Two sprung sliders run along this track on a car door check's arm and must hold the door at two places. Distances run from the pivot along a 120 mm arc: the sliders stand at 26 mm with the door shut, 66 mm half open and 101 mm fully open, where a bumper stops further travel; their noses have a 6 mm radius, press with about 280 N at 2.65 mm from the arm's mid-plane and 655 N at 4.15 mm, and should take 300 to 680 N along the arm to leave a hold, while guide walls stand 6.1 mm either side of the centre line. It surrounds a steel core 10.4 mm wide and 3.04 mm thick, bored 10 mm for a 9.85 mm rivet, between a bracket ear and a rivet head 5.2 mm apart; the bumper's face lies 9.65 mm past the last hold, the track is greased, and 200,000 are needed a year.

PA6 moulded round the core gives the humps their shape without machining. The track is 12 mm wide, 5 mm thick where the door is shut, 8.3 mm on the humps and 5.3 mm in the dips.

Each flank rises 1.5 mm in 7 mm, at most 19 degrees. With about 450 N at mid-flank and friction of 0.12, leaving a dip takes 2 × 450 × (0.34 + 0.12) / (1 - 0.04) = 430 N. The dip's floor has a radius of 6.6 mm, so the 6 mm nose reaches the bottom. The last dip has one flank, because the bumper stops the other way. Past it the track thins to 4.4 mm, which helps the sliders on at assembly, and it ends 0.3 mm into the bumper to hold it.

At the eye the plastic is 4.8 mm thick and bored 11 mm, clear of the rivet, so the steel takes the pull. Small round holes are left by the pins that clamp the core in the mould.

The model, in CadQuery:

```python
"""Arm cover."""

from math import cos, degrees, pi, radians, tan
import cadquery as cq

ARM_R, ARM_W, ARM_EDGE, DRAFT = 120, 12, 0.7, 1
EYE_R, EYE_T, EYE_EDGE, SEAT_R = 10.2, 4.8, 1, 9.2
COVER_HOLE = 11  # the cover stands clear of the rivet, and the gap holds grease
CUFF_W, CUFF_T, NECK_T, HUMP_T, DIP_T = 15, 6.6, 5, 8.3, 5.3
HALF_OPEN, FLANK = 66, 7
FULL_OPEN = 101  # the last dip holds the door between its one flank and the bumper
LEAD_T = 4.4  # the thin end spreads the sliders at assembly
PIN_MARKS = [(11.5, 2), (17.5, 5), (HALF_OPEN, 3)]  # station, diameter: mould pins clamp the core here
CORE_T, SKIN = 3.04, 0.8  # 11 gauge strip, and the plastic on its edges
CORE_W = ARM_W - 2 * SKIN
LUG_AT, LUG_SPAN, LUG_TIP, LUG_ROOT, LUG_BLEND = 10.5, 15.2, 2.5, 18, 1.5  # two bare tips of the core locate it in the mould
CUP_T = 1.9
CUP_H = 14.5
FLOOR_OUT = CUP_H / 2 + CUP_T  # from the noses to the outside of the cup's floor
GRIP = 0.3  # the bumper sits tight on the tail, and the arm's cover presses it on the stop plate
BUMPER_T = 5
RIB_H = 0.5
STOP_T = 3.42
STOP_BACK = FLOOR_OUT + BUMPER_T + STOP_T
ARM_ROWS = [  # station, width, thickness
    (6.5, CUFF_W, CUFF_T), (12, CUFF_W, CUFF_T), (15.5, ARM_W, NECK_T), (32, ARM_W, NECK_T), (53, ARM_W, HUMP_T),
    (HALF_OPEN - FLANK, ARM_W, HUMP_T), (HALF_OPEN, ARM_W, DIP_T), (HALF_OPEN + FLANK, ARM_W, HUMP_T),
    (FULL_OPEN - FLANK, ARM_W, HUMP_T), (FULL_OPEN, ARM_W, DIP_T), (FULL_OPEN + FLOOR_OUT + RIB_H + GRIP, ARM_W, LEAD_T)]
ARM_SECTIONS = 70


def station(s):
    """The place on the arm's centre line at s, with x toward the tail. The last dip is the origin."""
    if s > FULL_OPEN:
        return cq.Location((s - FULL_OPEN, 0, 0))
    turn = cq.Location((0, 0, 0), (0, 0, 1), degrees((FULL_OPEN - s) / ARM_R))
    return cq.Location((0, -ARM_R, 0)) * turn * cq.Location((0, ARM_R, 0))


def beside(s, y):
    """The point at a distance y to the side of the centre line at s."""
    return (station(s) * cq.Location((0, y, 0))).toTuple()[0][:2]


def make_arm_core():
    """The steel strip, as far as the cover encloses it."""
    h = CORE_W / 2
    strip = (
        cq.Workplane()
        .moveTo(STOP_BACK, h)
        .lineTo(0, h)
        .threePointArc(beside(FULL_OPEN / 2, h), beside(0, h))
        .lineTo(*beside(0, -h))
        .threePointArc(beside(FULL_OPEN / 2, -h), (0, -h))
        .lineTo(STOP_BACK, -h)
        .close()
        .extrude(CORE_T)
    )
    disc = cq.Workplane(cq.Plane(station(0))).circle(EYE_R - SKIN).extrude(CORE_T)
    lug = [(-LUG_ROOT / 2, 0), (-LUG_TIP / 2, -LUG_SPAN / 2), (LUG_TIP / 2, -LUG_SPAN / 2)]
    lugs = (
        cq.Workplane(cq.Plane(station(LUG_AT)))
        .polyline(lug + [(-x, -y) for x, y in lug])
        .close()
        .extrude(CORE_T)
    )
    middle = cq.Vector(*station(LUG_AT).toTuple()[0])
    return (
        strip.union(disc)
        .union(lugs)
        .edges("|Z")
        .sort(lambda e: (e.Center() - middle).Length)[:4]  # the roots of the lugs
        .fillet(LUG_BLEND)
        .translate((0, 0, -CORE_T / 2))
    )


def arm_section(s):
    """The cover's section at s, eased from row to row, with draft to both sides of the parting line."""
    a, b = next((a, b) for a, b in zip(ARM_ROWS, ARM_ROWS[1:]) if s <= b[0] or b is ARM_ROWS[-1])
    ease = (1 - cos(pi * (s - a[0]) / (b[0] - a[0]))) / 2
    w, t = [(a[k] + (b[k] - a[k]) * ease) / 2 for k in (1, 2)]
    top = w - t * tan(radians(DRAFT))
    points = [(w, 0), (top, t), (-top, t), (-w, 0), (-top, -t), (top, -t)]
    section = cq.Wire.makePolygon([cq.Vector(x, y, 0) for x, y in points], close=True)
    section = section.fillet2D(ARM_EDGE, [v for v in section.Vertices() if abs(v.Y) > t / 2])
    return section.moved(station(s) * cq.Location(cq.Plane.named("YZ")))


first, last = ARM_ROWS[0][0], ARM_ROWS[-1][0]
sections = [arm_section(first + (last - first) * k / ARM_SECTIONS) for k in range(ARM_SECTIONS + 1)]

eye_top = EYE_R - EYE_T / 2 * tan(radians(DRAFT))
eye = (
    cq.Workplane("XZ")
    .polyline([(0, -EYE_T / 2), (-eye_top, -EYE_T / 2), (-EYE_R, 0), (-eye_top, EYE_T / 2), (0, EYE_T / 2)])
    .close()
    .revolve(360, (0, 0, 0), (0, 1, 0))
    .faces("|Z")
    .edges()
    .fillet(EYE_EDGE)
)

# seats for the ear and the rivet's head
seat = cq.Workplane(cq.Plane(station(0))).workplane(offset=EYE_T / 2).circle(SEAT_R).extrude(HUMP_T)

cover = (
    cq.Workplane(obj=cq.Solid.makeLoft(sections))
    .cut(seat)
    .cut(seat.translate((0, 0, -EYE_T - HUMP_T)))
    .union(cq.Workplane(obj=eye.val().moved(station(0))))
)
for s, d in [(0, COVER_HOLE), *PIN_MARKS]:
    cover = cover.cut(cq.Workplane(cq.Plane(station(s))).cylinder(2 * HUMP_T, d / 2))

result = cover.cut(make_arm_core())
```
